In our film peeler, 27 wheels sit loose on one driven shaft. Discs between them drive each wheel by friction and let it slip when its film is tight. You are designing the disc.

The shaft is 16 mm thick, with a flat 7 mm from its axis along its whole length. The wheels are acetal and 13.5 mm wide; their side faces are rings from 16.3 to 20.9 mm in diameter. A tyre, 28 mm across and 11 mm wide, sits at each wheel's middle.

Gaps between neighbouring wheels are 2, 4, 6, 8 or 12 mm, depending on the tape, and discs must fill them all. A disc also closes each end of the row, in 2 mm. At one end a coil spring, 21.5 mm outside, presses the whole row together with 8 N.

A wheel should slip at 2 to 3 N of film pull, and a stopped wheel must not hold back its neighbours. It runs dry. Plan for 25,200 a year.

Every gap is a multiple of 2 mm, so one disc 2 mm thick fills them all, in stacks of one, two, three, four or six. That gives a single part at 25,200 a year, which pays for a progressive die.

The bore is 16.1 mm with a straight side 7.05 mm from the axis. It matches the shaft's flat with 0.05 mm to spare: the disc must turn with the shaft but slide along it, so that the spring's 8 N reaches every wheel. A round bore would let a stopped wheel drag the disc, and with it the next wheel.

At 22 mm across, the disc covers the wheel's whole side face and the spring's end. With friction of 0.2 on two faces, a wheel slips at 8 N x 0.2 x 2 x 9.3 mm / 14 mm = 2.1 N of film pull.

Stainless 304 needs no plating that would wear off. The discs are tumbled, because a burr would cut into the acetal.

The part in build123d (millimetres):

```python
"""Clutch disc."""

from build123d import *

CUT = Mode.SUBTRACT
PEEL_SHAFT_D = 16
PEEL_FLAT = 7
DISC_D = 22
DISC_T = 2


def outline(corners):
    """A face through corners (u, v), or (u, v, radius) where they are rounded."""
    face = Face(Wire.make_polygon([c[:2] for c in corners]))
    face = face if face.normal_at().Z > 0 else Face(Wire.make_polygon([c[:2] for c in corners[::-1]]))
    for u, v, radius in (c for c in corners if len(c) > 2):
        face = face.fillet_2d(radius, [face.vertices().sort_by_distance((u, v, 0))[0]])
    return face


def rect(u0, u1, v0, v1, radius=0):
    return outline([(u, v, radius)[:3 if radius else 2] for u, v in ((u0, v0), (u1, v0), (u1, v1), (u0, v1))])


with BuildPart() as part:
    with BuildSketch():
        Circle(DISC_D / 2)
        Circle(PEEL_SHAFT_D / 2 + 0.05, mode=CUT)
        add(rect(PEEL_FLAT + 0.05, PEEL_FLAT + 1.5, -4, 4))
    extrude(amount=DISC_T)

result = part.part
```
